A purge circuit takes in nitrogen at one point and needs it at two cross tubes, one near each end of the machine head. This part links them.

Datum: the middle of the part's axis, which runs along y. The cross tubes run along x at y = ±134 mm, at the same height. They are 316L, 4.76 mm outside with 0.7 mm walls, and each has a 3 mm hole facing the middle. The supply tube, of the same size, is welded on from the +x side at y = 0.

Flow is 10 L/min, to be shared equally, from a supply at 0.1 bar. The joints are welded with argon inside and must be leak-tight. The part carries no load but its own weight and that of the tubes joined to it, in room air above the head. Two go into each product, so 200 a year.

Equal sharing comes from symmetry: a straight tube fed at its exact middle has the same run to either end. The same 4.76 × 0.7 mm 316L tube as its neighbours gives matching walls for the welds and needs no fittings.

It is sawn to length, then coped at both ends to the cross tubes' 4.76 mm diameter. The cope lets each end wrap round its neighbour, reaching to 1.2 mm from that tube's axis, so the weld follows a close joint.

The supply enters by a 3 mm hole drilled through one wall at the middle. That is smaller than the tube's 3.36 mm bore, so the wall stays whole round the weld. At 10 L/min the gas passes it at about 24 m/s, which costs less than 10 mbar.

CAD program (CadQuery, mm):

```python
"""Header."""

import cadquery as cq

PURGE_D, PURGE_WALL = 4.76, 0.7  # 3/16 inch tube: purge nitrogen
RISER_Y = 134
TEE_HOLE, TEE_TRIM = 3, 1.2  # a coped branch ends this far from the other tube's axis


def straight_tube(d, wall, start, length):
    """A tube along y."""
    return (
        cq.Workplane("XZ", origin=(0, start, 0))
        .circle(d / 2)
        .circle(d / 2 - wall)
        .extrude(-length)
    )


header = straight_tube(PURGE_D, PURGE_WALL, TEE_TRIM - RISER_Y, 2 * (RISER_Y - TEE_TRIM))
header = header.cut(cq.Workplane("YZ").circle(TEE_HOLE / 2).extrude(PURGE_D))
header = header.cut(
    cq.Workplane("YZ")
    .rarray(2 * RISER_Y, 1, 2, 1)
    .circle(PURGE_D / 2)
    .extrude(PURGE_D, both=True)
)  # coped to the cross tubes

result = header
```
